When the door of our tap-off box is open, hands must stay off the outgoing terminals and the breaker's load screws. Design the cover that lies over them. It comes off for connecting cables, and the fitter wants to see the joints without removing it.

Two posts with M6 threads stand 228 mm apart, one above the other. Take the middle between them as datum. Level with their tops are five insulating barriers, 55 mm apart, which reach about 42 mm left and right. The breaker lies to the left, its case 0.5 mm lower. The recesses of its load screws end 108 mm left, and at 125 mm the case steps up by 14 mm. Clamp screws 92 mm to the right, 113 above and 155 below, must stay free for a socket. Cables of up to 240 mm² leave to the right, their lugs on studs 1.5 mm left of the datum.

It carries no load beyond a passing hand. Air is 50 °C, and arcs are possible nearby. Yearly need: 2,000.

Posts, barriers and breaker case all end within half a millimetre of one level, so a flat sheet is enough. I cut it from 2 mm clear polycarbonate of flame class V0 on a steel-rule die, a cheap tool for 2,000 a year. The joints stay visible through it.

The sheet is 174 x 250 mm with 6 mm corners. To the left it reaches 112 mm from the posts, so it overlaps the screw recesses by 4 mm and stops 13 mm short of the step in the case. To the right it reaches 62 mm, past the barriers and over the start of the lugs, and leaves 30 mm to the middle of the clamp screws. That doesn't cover the lugs whole: one for 240 mm² can run 92 mm from its stud, to 90.5 mm right of the posts, so up to 28.5 mm of bare barrel would stand out where a hand can touch it. Each barrel therefore gets a sleeve of flame-retardant 3:1 heat-shrink, 40 mm in bore and 100 mm long, over its full 70 mm and 30 mm on over the core's insulation, before the cable is connected. I supply four with each cover, one for each lane between the barriers, and have the box's instructions call for them.

Over the terminals the barriers support it every 55 mm, so thin sheet and two screws will do. Their holes are 6.6 mm, 11 mm from the edge.

The model, in build123d:

```python
"""Terminal cover.

The origin is 88 mm left of the middle between the posts, level with their tops; y points up and z toward the fitter.
"""

from build123d import *

BLOCK = (90, 250)
BLOCK_X = 88
COVER_SCREWS = [(BLOCK_X, s * 114) for s in (-1, 1)]
COVER_X = (-24, 150)  # heat-shrink sleeves insulate the lugs' barrels, which run on to the right
SHIELD_T = 2


def holes(plane, d, places, reach=12):
    with BuildSketch(plane) as circles:
        with Locations(places):
            Circle(d / 2)
    extrude(circles.sketch, reach, both=True, mode=Mode.SUBTRACT)


with BuildPart() as cover:
    with BuildSketch():
        with Locations((sum(COVER_X) / 2, 0)):
            RectangleRounded(COVER_X[1] - COVER_X[0], BLOCK[1], 6)
    extrude(amount=SHIELD_T)
    holes(Plane.XY, 6.6, COVER_SCREWS)

result = cover.part
```
